We need a seat for the robot's battery, to keep it from sliding forward and back when the robot brakes. The battery is a block, 200 mm across the robot, 70 mm along it and 100 mm high, with its edges rounded to 3 mm, and weighs 2.4 kg. Its terminals stick out of the long sides, from 50 mm above its base.

Take the middle of the battery's base as zero. The chassis floor below has M4 threads at ±116 mm across and ±11 mm along. A hold-down strap has its feet on the same four screws; they are 40 mm wide and begin 100 mm from the middle. There is free room for 260 mm across, 39 mm forward, where the front castor's cup stands up through the floor, and 40 mm back. Braking reaches 2.5 m/s2, and the floor shakes. One per robot, 1,500 a year.

Braking pushes with only 2.4 x 2.5 = 6 N, so thin sheet does: 2 mm 5052, laser cut, with one bend for each lip.

The two lips stand 71 mm apart inside, which gives the 70 mm battery 0.5 mm at each side. They are 25 mm high, well under the terminals, and 180 mm long, so they hold most of each long side. Their upper corners are rounded, to spare hands and leads.

The base is one flat plate 252 mm long. It runs out past the battery at both ends, and the strap's feet lie there. Four holes of 4.5 mm on 232 x 22 mm let the strap's screws hold the tray as well. The strap keeps the battery down and stops it sideways, so the tray needs no end walls.

The model, in build123d:

```python
"""Battery tray. z = 0 is its underside, on the chassis floor; the battery's base lies 2 mm higher."""

from build123d import *

SHEET = 2
BEND_R = {3: 4, 2: 2, 1.5: 1.5}  # inside radius by thickness
CLEAR = {3: 3.4, 4: 4.5, 5: 5.5, 6: 6.6}  # clearance holes
BATTERY = (200, 70, 100)
TRAY_L = 252
TRAY_LIP_L = 180
TRAY_LIP_H = 25
STRAP_PITCH = (232, 22)
SIDES = (1, -1)


def grid(dx, dy, x=0, y=0):
    """The corners of a rectangle about x, y."""
    return [(x + a * dx / 2, y + b * dy / 2) for a in SIDES for b in SIDES]


def bent(plane, t, *corners):
    """The section of a sheet t thick whose middle line runs through the corners."""
    with BuildSketch(plane) as section:
        with BuildLine():
            FilletPolyline(*corners, radius=BEND_R[t] + t / 2)
        trace(line_width=t)
    return section.sketch


y, wide = (BATTERY[1] + 1 + SHEET) / 2, BATTERY[1] + 1 - 2 * BEND_R[SHEET]
with BuildPart() as tray:
    extrude(bent(Plane.YZ, SHEET, (-y, TRAY_LIP_H), (-y, SHEET / 2), (y, SHEET / 2), (y, TRAY_LIP_H)), TRAY_LIP_L / 2, both=True)
    fillet(tray.edges().filter_by(Axis.Y).group_by(Axis.Z)[-1], 4)
    with BuildSketch():
        RectangleRounded(TRAY_L, wide, 5)
    extrude(amount=SHEET)
    with Locations(*grid(*STRAP_PITCH)):
        Hole(CLEAR[4] / 2)

result = tray.part
```
